Under the deck of a sample-preparation robot, eight magnets must move up and down together beside a row of wells. This part carries them.

Origin: the shoulder of the lifting rod, on the rod's axis, with the rod down; y runs along the wells.

- The rod ends in an M3 thread, 5 long, above its shoulder. It lifts 24 mm with up to 90 N and does not guide the bar.
- Two fixed vertical posts of 5.92 mm diameter, at y = ±42, guide it.
- The magnets are discs of 6 x 3 mm, at y = ±10.5, ±31.5, ±52.5 and ±73.5. Their centres are 6 above the shoulder, and they face the wells.
- The wells' holder has a flat side 6.5 from the rod's axis. The magnets should be as close to it as free running allows.
- With the rod up, the deck is 17 above the shoulder. Behind the axis there are 22 mm of room.
- The magnets' fields must not be short-circuited.
- We build 300 robots a year.

Eight magnets have to stay in line and close to a wall without touching it. The bar is 6061 aluminium, because a steel bar would lead the field from one pole round to the other. It is milled in three set-ups and reamed for its posts.

The section is 12 x 12 mm. The front face is then 6 from the rod's axis, 0.5 mm short of the holder. The reamed bores of 6 mm have 0.08 of clearance on the posts, so play does not use up that gap. At 12 mm high the bar stops 5 below the deck when raised.

Each magnet is glued into a pocket of 6.1 x 3 mm and sits flush. The pockets are as deep as the near edge of the post bores. The posts stand midway between two wells, so bore and pocket do not meet.

The rod's thread screws into the middle, between the posts, so the lift does not tip the bar. At 160 mm long, it leaves 3.45 mm beyond the last pockets.

The model, in build123d:

```python
"""Magnet bar."""

from build123d import *

CUT = Mode.SUBTRACT
RIGHT = (1, 0, 0)
REAR = (0, 1, 0)
UP = (0, 0, 1)
STRIP_WELLS = [21 * k - 73.5 for k in range(8)]
POST_YS = (-42, 42)


def pads(w, h, r=0, at=((0, 0),)):
    with BuildSketch() as s, Locations(*at):
        RectangleRounded(w, h, r) if r else Rectangle(w, h)
    return s.sketch


def discs(d, at=((0, 0),)):
    with BuildSketch() as s, Locations(*at):
        Circle(d / 2)
    return s.sketch


def prism(sketch, axis, start, end, mode=Mode.ADD):
    """Extrudes a sketch, drawn in (y, z), (x, z) or (x, y), along X, Y or Z."""
    plane, way = {"X": (Plane.YZ, RIGHT), "Y": (Plane.XZ, REAR), "Z": (Plane.XY, UP)}[axis]
    return extrude(Pos(Vector(way) * min(start, end)) * (plane * sketch), abs(end - start), dir=way, mode=mode)


with BuildPart() as p:
    prism(pads(12, 160, 2) - discs(6, [(0, y) for y in POST_YS]) - discs(3), "Z", 0, 12)
    prism(discs(6.1, [(y, 6) for y in STRIP_WELLS]), "X", -6, -3, CUT)

result = p.part
```
